A sprung hook inside a switch box holds the hinged cover shut and takes a padlock. Measure from its pivot: x toward the side where it catches, z up to the cover.
- Pivot: 8 mm, with 3.3 mm of length between the box's end wall and a clip.
- Cover: outer face at z = 50 mm. The hook comes up through a slot that runs from x = -28 to -3.5 mm and lies 3 to 10 mm from the wall. It catches on the edge at -3.5.
- A pull on the cover mustn't work it loose; 40 N at the cover's edge gives 42 N here.
- A push by hand swings it 7° to release, and the closing cover must push it aside by itself.
- A 4 mm stop pin stands at (16, 1). A spring pulls 8 N downward on a stud with a 3 mm spigot at (27, -3).
- An 8 mm shackle must lock the cover.
- Dry indoor air. Quantity: 1,500 a year.

The pivot is against the wall but the slot starts 3 mm away from it, so the hook is a flat lever with a 5.5 mm jog. It is laser-cut from 3 mm S355, bent, and zinc-plated after its spring stud is welded on. At the jog, 42 N x 5.5 mm / 24 mm³ is only 10 MPa.

- **Nose:** it overlaps the slot's edge by 4 mm, with 0.6 mm of play over the cover. Nearly all the overlap lies between x = -3.5 and 0, so a pull on the cover turns the nose further on. A 7° swing moves it back about 6 mm, which clears the edge by 2.
- **Ramp:** the nose slopes on top, so the closing cover pushes the hook aside.
- **Padlock:** an 8.5 mm eye sits in the 16 mm round head, above the cover. With a shackle through it, the cover can't lift off even if the nose is pushed back.
- **Tail:** a curved slot round the stop pin limits the swing, and the spring acts 27 mm out.

CAD program (CadQuery, mm):

```python
"""Cover hook, drawn about its pivot: x as in the brief, but y up to the cover and z toward the end wall.

The face away from the wall lies at z = 0 round the pivot.
"""

from math import atan2, cos, radians, sin, tan
import cadquery as cq

BOX_H = 168
THICK = 3
PLAY = 0.3
FLOOR = 60  # height of the box's underside in the whole switch
TOP = FLOOR + BOX_H
EYE_D = 8.5
TAIL_L = 32
TAIL_W = 18
TAIL_STOP = 16
TAIL_EYE = (27, -3)
PIN_D = 4
PIVOT_D = 8
SPIGOT_D = 3
HOOK_Z, HOOK_SWING, HOOK_W, HOOK_NOSE, HOOK_JOG = FLOOR + 118, 7, 16, 4.5, 5.5
HOOK_OFF = 12  # the pivot lies under the nose, so that a pull on the cover cannot cam it aside


def polar(r, angle):
    return r * cos(radians(angle)), r * sin(radians(angle))


def bent(points, t, width):
    """A strip with a jog away from the wall, from the corners of its middle line."""
    (y0, z0), (y1, z1), (y2, z2), (y3, z3) = points
    h = t / 2
    s = h * tan(atan2(z1 - z2, y2 - y1) / 2)  # shift of the corners on either face
    upper = [(y0, z0 + h), (y1 + s, z1 + h), (y2 + s, z2 + h), (y3, z3 + h)]
    lower = [(y0, z0 - h), (y1 - s, z1 - h), (y2 - s, z2 - h), (y3, z3 - h)]

    def corners(a, b):
        near = cq.selectors.NearestToPointSelector
        return near((0, *a)) + near((0, *b))

    return (
        cq.Workplane("YZ", origin=(-width / 2, 0, 0))
        .polyline(upper + lower[::-1])
        .close()
        .extrude(width)
        .edges(corners(lower[1], upper[2]))
        .fillet(t)
        .edges(corners(upper[1], lower[2]))
        .fillet(2 * t)
    )


def tail_holes(plane, swing, depth):
    """The stop slot and the hole for the spring's pin."""
    a = swing / 2 - 0.5
    inner, outer = TAIL_STOP - (PIN_D + PLAY) / 2, TAIL_STOP + (PIN_D + PLAY) / 2
    slot = (
        plane.moveTo(*polar(inner, -a))
        .threePointArc((inner, 0), polar(inner, a))
        .tangentArcPoint(polar(outer, a), relative=False)
        .threePointArc((outer, 0), polar(outer, -a))
        .tangentArcPoint(polar(inner, -a), relative=False)
        .close()
        .extrude(depth)
    )
    return slot.union(plane.moveTo(*TAIL_EYE).circle((SPIGOT_D + 0.1) / 2).extrude(depth))


m, w, seat = THICK / 2, HOOK_W / 2, TOP - HOOK_Z + 2 * PLAY
strip = bent([(-20, m), (20, m), (34, m - HOOK_JOG), (80, m - HOOK_JOG)], THICK, 2 * (TAIL_L + 1))

base = cq.Workplane("XY", origin=(0, 0, -10))
head = cq.Workplane("XY", origin=(-HOOK_OFF, 0, -10))
ramp = polar(w, 35)

tail = (
    base.center((TAIL_L - HOOK_OFF - w) / 2, 0)
    .rect(TAIL_L + HOOK_OFF + w, TAIL_W)
    .extrude(20)
    .edges("|Z")
    .fillet(3)
)
nose = (
    head.polyline(
        [(0, seat), (w + HOOK_NOSE, seat), (w + HOOK_NOSE, seat + 2), (ramp[0], seat + w + ramp[1])]
    )
    .close()
    .extrude(20)
)
outline = (
    tail.union(head.center(0, (seat + w) / 2).rect(HOOK_W, seat + w).extrude(20))
    .union(head.center(0, seat + w).circle(w).extrude(20))
    .union(nose)
    .cut(head.center(0, seat + w).circle(EYE_D / 2).extrude(20))  # for a padlock
    .cut(base.circle((PIVOT_D + PLAY) / 2).extrude(20))
    .cut(tail_holes(base, HOOK_SWING, 20))
)

result = strip.intersect(outline)
```
